Please design the right half of a splash guard that stands in a coolant tray round a machine table. The operator lifts it out by hand to load work. Datums are the inner faces of the tray's front and right walls, and its floor.

- Two clips stand 5.3 from the right wall, centred 128 and 528 from the front. Each is 40 long and 36 high.
- A strainer, 22 across and 22 high, has its middle 13 from the front and 38 from the right. It stays in its drain when the guard goes in or out, and mustn't be covered or touched.
- The table top rises 10 above the floor, from 38 off the right wall, and runs back to 608.
- The left half's front face lies 5.3 to 8.3 from the front wall and reaches 45 past the middle, which is 443 from the right wall.
- Work supports end 596 from the front. Behind them a lamp passes 64 from the right wall.

Spray needs stopping up to 400 high. 200 a year.

One sheet does it: 3 mm white polycarbonate, routed with a 4 mm cutter, as a laser would char it, and bent hot over a form. It takes knocks, doesn't rust and needs no mould. At about 1.7 kg it lifts out with one hand.

The panel is 418 high and stands 2 off the tray's walls. Its side is 598 long and drops between wall and clips, so there are no fasteners. The front is 486 wide and reaches 45 past the middle. It passes outside the left half with 0.3 between them, and the 90 overlap keeps spray in.

At the rear a 48 return stiffens the free edge and stops spray at the corner. It ends 50 from the right wall, so the lamp clears it by 14, and it stands 1 behind the work supports.

Two cut-outs let it stand on the floor. One in the return, 12 high, steps over the table top; the radius of 2 that the cutter leaves in its corner clears the top too. One in the front, 30 wide and 26 high, leaves 4 round the strainer.

CAD program (OpenSCAD, mm):

```openscad
// Right splash panel. x runs to the rear, y to the left and z up.
// The origin lies 328 behind the inner face of the tray's front wall,
// 443 from that of its right wall, and 2 below its floor.

$fn = 96;

TABLE_X = -380;
TABLE_L = 600;
LEDGE_Z = 760;
TOP_W = 810;
TOP_Z = 772;
TRAY_OVERHANG = [30, 20];
TRAY_W = 890;
TRAY_T = 2;
SPOUT_Y = 405;
STRAINER_D = 22;
STRAINER_H = 22;
STRAINER_ROOM = 4;
GUARD_T = 3;
GUARD_Z = 1180;
GUARD_RETURN = 48;
GUARD_LAP = 45;
BEAM_X = 248;
BEAM_W = 40;

TRAY_AT = [TABLE_X, 0, LEDGE_Z];
TRAY_X = [TABLE_X - TABLE_L / 2 - TRAY_OVERHANG[0], TABLE_X + TABLE_L / 2 + TRAY_OVERHANG[1]];
TRAY_FLOOR = LEDGE_Z + TRAY_T;
GUARD_X = [TRAY_X[0] + 4, TABLE_X + BEAM_X + BEAM_W / 2 + 4];
GUARD_Y = TRAY_W / 2 - 4;
side = -1;
front = GUARD_X[0];
y = side * GUARD_Y;
back = GUARD_X[1];

eps = 0.01;

// Area within the bent sheet, inset from its outer skin, with rounded bends.
module channel(inset, r, top) {
    hull() {
        for (x = [front + inset + r, back - inset - r])
            translate([x, y + inset + r]) circle(r);
        translate([front + inset, top - 1])
            square([back - front - 2 * inset, 1]);
    }
}

module sheet_profile() {
    difference() {
        channel(0, 2 * GUARD_T, GUARD_LAP);
        channel(GUARD_T, GUARD_T, GUARD_LAP + 1);
        // end of the short return
        translate([back - GUARD_T - eps, y + GUARD_RETURN])
            square([GUARD_T + 2 * eps, GUARD_LAP - y]);
    }
}

module panel() {
    difference() {
        translate([0, 0, TRAY_FLOOR])
            linear_extrude(GUARD_Z - TRAY_FLOOR) sheet_profile();

        // notch for the table top
        translate([back - GUARD_T - eps, -(TOP_W + 6) / 2, TRAY_FLOOR - eps])
            cube([GUARD_T + 2 * eps, TOP_W + 6, TOP_Z + 2 - TRAY_FLOOR + eps]);

        // opening for the strainer
        translate([front - eps, side * SPOUT_Y, TRAY_FLOOR])
            rotate([90, 0, 90])
                linear_extrude(GUARD_T + 2 * eps)
                    offset(r = STRAINER_ROOM)
                        square([STRAINER_D, 2 * STRAINER_H], center = true);
    }
}

translate(-TRAY_AT) panel();
```
